- The sliding inner half of a bender's lever, held at either of two lengths.
- Datum: the mouth of the outer tube, which has a 23 mm bore and is open for 377 mm inwards.
- A 2 mm wire clip passes vertically through a 3.5 mm hole in the outer tube, 44 mm inside the mouth.
- The middle of the hand must lie 437 mm outside the mouth at the long setting and 237 mm at the short one.
- A rubber grip, 96 mm long with a 4 mm end wall and a 21 mm bore, is stretched over the outer end.
- Load: 400 N sideways at the hand, at the long setting.
- The sliding face is bare to oil, dust and wear. 3,000 a year.

At the mouth of the outer tube the hand's pull makes 400 x 437 = 175 N m. A 22 x 4 mm tube in S355 has a modulus of 874 mm³ and sees 200 MPa, a little over half its yield. It slides in the 23 mm bore without machining.

The tube is sawn to 600 mm. At the long setting 119 mm stays inside, so the mouth and the inner end share the bending over a fair length. At the short setting 319 mm goes in, within the 377 mm there is.

Two 3.5 mm cross holes, 325 and 525 mm from the gripped end, give the two settings. They are drilled vertically, on the neutral axis for a sideways pull. Zinc plating suits a sliding face better than thick paint, which would use up the play.

CAD program (CadQuery, mm):

```python
"""Handle. Along -x from the end in the grip, with a cross hole for each length of the lever."""

import cadquery as cq

HANDLE_END = 863
HANDLE_D = 22
HANDLE_WALL, HANDLE_L, EXTENSION = 4, 600, 200
CLIP_X = 538
CLIP_HOLE = 3.5
HANDLE_HOLES = [CLIP_X - HANDLE_END, CLIP_X - HANDLE_END - EXTENSION]

tube = (
    cq.Workplane("YZ")
    .circle(HANDLE_D / 2)
    .circle(HANDLE_D / 2 - HANDLE_WALL)
    .extrude(-HANDLE_L)
)
holes = (
    cq.Workplane("XY")
    .pushPoints([(x, 0) for x in HANDLE_HOLES])
    .circle(CLIP_HOLE / 2)
    .extrude(HANDLE_D, both=True)
)

result = tube.cut(holes)
```
